Design the wall between an air shower's passage and its right cabinet. Millimetres; heights from the room's floor, sideways from the wall's middle, plus toward the exit.

- Base at 45, roof at 2015: M6 bolts at ±280 and ±490, 16 behind the passage face.
- End panels lap its ends at ±545, 30 deep.
- Behind: decks at 625 and 1685, partitions at ±425.
- Prefilter 760x490, rim 15, centred at 332.5; a blower 449 high enters there. Grille: M5 at 0 and ±360, heights 67 and 598.
- Nozzle panel 840x1070 at 1155: 22 M5 screws, 17 inside its edge; two 6 mm pins at ±325, height 1673.
- Service door 840x310 at 1850: four M4 hinge screws at +436, 80 apart.
- Button plate 90x90 at +485, height 1300: M5 at ±33.
- M5 cable clamp at +400, height 410.

A shoulder pushes with 500 N. Wiped with alcohol; nothing may flake. 300 yearly.

A filter, a nozzle panel and a door all close against this wall, so I make it from one sheet: 1.5 mm stainless 304, with every opening and screw pattern laser cut in one setting. It is then folded, and stays bare, as paint could chip.

Flanges of 30 on all four sides take the bolts and the end panels' laps, and stiffen the rim. The bolt holes are 9 for M6, because they must line up across bends and welds.

The prefilter's opening is 730 x 460, which leaves its 15 rim on the sheet and lets the 449 blower through with 11 to spare. The openings of 770 x 1000 and 770 x 240 leave 35 under the edges of nozzle panel and service door. Between the openings stand strips 92.5 and 75 wide. The decks meet them from behind, which closes the nozzles' chamber off from its neighbours.

Holes of 6.4 and 5.4 take M5 and M4 clinch nuts, since 1.5 mm holds under two turns of an M5 thread.

CAD program (CadQuery, mm):

```python
"""Right inner wall. z runs up from its lower edge, which lies 45 over the room's floor; y runs from its middle toward the exit.
x runs from the cabinet's middle away from the passage, so the passage face lies at x = -144."""

import cadquery as cq

DEPTH = 1250
HEIGHT = 2100
CAB_W, BASE_H, ROOF_H = 325, 45, 85
T, BEND_R = 1.5, 3  # sheet and inside bend radius
SEAM = 0.2  # fit-up gap of welded corners
CEILING = HEIGHT - ROOF_H
WALL_H = CEILING - BASE_H
WIDE = {5: 6.5, 6: 9}  # clearance holes of patterns that cross bends and welds
CLINCH = {4: (5.4, 7.9, 2), 5: (6.4, 8.7, 2), 6: (8.7, 11, 4)}  # hole, body, height
SIDE = CAB_W / 2
JAMB_D, FLANGE = 80, 30
PANEL_X = -SIDE + 15
GASKET_SET = 2
WALL_X = PANEL_X + T + GASKET_SET
SHELL_BOLTS = [(WALL_X + 16, y) for y in (-490, -280, 280, 490)]
PANEL_W = 840
PANEL_LAP = 35
SCREW_INSET = 17
SCREW_BAYS = (5, 6)
GRILLE_Z = (50, 615)
NOZZLE_PANEL_Z, SERVICE_Z = (620, 1690), (1695, 2005)
PIN_NECK = 6
HANGING_PINS = [(s * 325, (NOZZLE_PANEL_Z[1] - NOZZLE_PANEL_Z[0]) / 2 - SCREW_INSET) for s in (-1, 1)]
PREFILTER = (760, 490, 15)
PREFILTER_RIM = 15
GRILLE_SCREW_X = 360
PIANO_X = -PANEL_W / 2 - 4
PIANO_SCREWS = [(PIANO_X - 12, y) for y in (-120, -40, 40, 120)]
POST_Y = 485
BUTTON_Z = 1300
PASSAGE_PLATE = (90, 90)
STATION_LAP = 24
STATION_BAY = 96
MOTOR_CLAMP_AT = (400, 410)


def middle(span):
    return (span[0] + span[1]) / 2


def length(span):
    return span[1] - span[0]


def folded(plane, width, run):
    """A bent channel, its floor on the wall's face and its flanges towards +x."""
    half, bend = width / 2, BEND_R + T
    return (
        cq.Workplane(plane, origin=(WALL_X, 0, WALL_H / 2))
        .moveTo(-half, FLANGE)
        .lineTo(-half, bend)
        .tangentArcPoint((bend - half, 0), relative=False)
        .lineTo(half - bend, 0)
        .tangentArcPoint((half, bend), relative=False)
        .lineTo(half, FLANGE)
        .lineTo(half - T, FLANGE)
        .lineTo(half - T, bend)
        .tangentArcPoint((half - bend, T), relative=False)
        .lineTo(bend - half, T)
        .tangentArcPoint((T - half, bend), relative=False)
        .lineTo(T - half, FLANGE)
        .close()
        .extrude(run / 2, both=True)
    )


def pan(width, depth):
    """A folded pan with closed corners, its width along y and its depth along z."""
    bend = BEND_R + T
    flanges = cq.Workplane("XY", origin=(WALL_X + bend, 0, WALL_H / 2))
    sides = flanges.pushPoints([(0, s * (width - T) / 2) for s in (-1, 1)]).box(
        FLANGE - bend, T, depth - 2 * (T + SEAM), centered=(False, True, True)
    )
    ends = flanges.pushPoints([(0, 0, s * (depth - T) / 2) for s in (-1, 1)]).box(
        FLANGE - bend, width, T, centered=(False, True, True)
    )
    return (
        folded("ZX", depth, width - 2 * bend)
        .union(folded("YX", width, depth - 2 * bend))
        .union(sides)
        .union(ends)
    )


def window(y, z, width, height):
    return (
        cq.Workplane("YZ", origin=(WALL_X, y, z))
        .rect(width, height)
        .extrude(T)
        .edges("|X")
        .fillet(6)
    )


def holes(points, d):
    """Holes through the sheet, given by their y and z."""
    return cq.Workplane("YZ", origin=(WALL_X, 0, 0)).pushPoints(points).circle(d / 2).extrude(T)


def panel_screws(span):
    """Screws of a wall panel, about its middle."""
    x, y = PANEL_W / 2 - SCREW_INSET, length(span) / 2 - SCREW_INSET
    if span == GRILLE_Z:
        return [(i * GRILLE_SCREW_X, j * y) for i in (-1, 0, 1) for j in (-1, 1)]
    across, upward = SCREW_BAYS
    rim = [(x * (2 * k / across - 1), s * y) for k in range(across + 1) for s in (-1, 1)]
    return rim + [(s * x, y * (2 * k / upward - 1)) for s in (-1, 1) for k in range(1, upward)]


def prefilter_window():
    return [size - 2 * PREFILTER_RIM for size in PREFILTER[:2]]


def station_screws(size):
    x, y = ((side - STATION_LAP) / 2 for side in size)
    bays = round(2 * y / STATION_BAY)
    return [(s * x, y * (2 * k / bays - 1)) for s in (-1, 1) for k in range(bays + 1)]


wall = pan(DEPTH - 2 * JAMB_D, WALL_H)
wall = wall.cut(cq.Workplane("XY").pushPoints(SHELL_BOLTS).circle(WIDE[6] / 2).extrude(WALL_H))

for span, screws, d in (
    (GRILLE_Z, panel_screws(GRILLE_Z), 5),
    (NOZZLE_PANEL_Z, panel_screws(NOZZLE_PANEL_Z), 5),
    (SERVICE_Z, PIANO_SCREWS, 4),
):
    z = middle(span) - BASE_H
    opening = prefilter_window() if span == GRILLE_Z else (PANEL_W - 2 * PANEL_LAP, length(span) - 2 * PANEL_LAP)
    wall = wall.cut(window(0, z, *opening))
    wall = wall.cut(holes([(-x, z + y) for x, y in screws], CLINCH[d][0]))

pins_z = middle(NOZZLE_PANEL_Z) - BASE_H
wall = wall.cut(holes([(x, pins_z + y) for x, y in HANGING_PINS], PIN_NECK + SEAM))
wall = wall.cut(holes([(MOTOR_CLAMP_AT[0], MOTOR_CLAMP_AT[1] - BASE_H)], 5))

# For buttons and clinch nuts, in the sheet behind a station's plate
station_z = BUTTON_Z - BASE_H
wall = wall.cut(window(POST_Y, station_z, *[side - 2 * STATION_LAP for side in PASSAGE_PLATE]))
wall = wall.cut(holes([(POST_Y + x, station_z + y) for x, y in station_screws(PASSAGE_PLATE)], CLINCH[5][0]))

result = wall
```
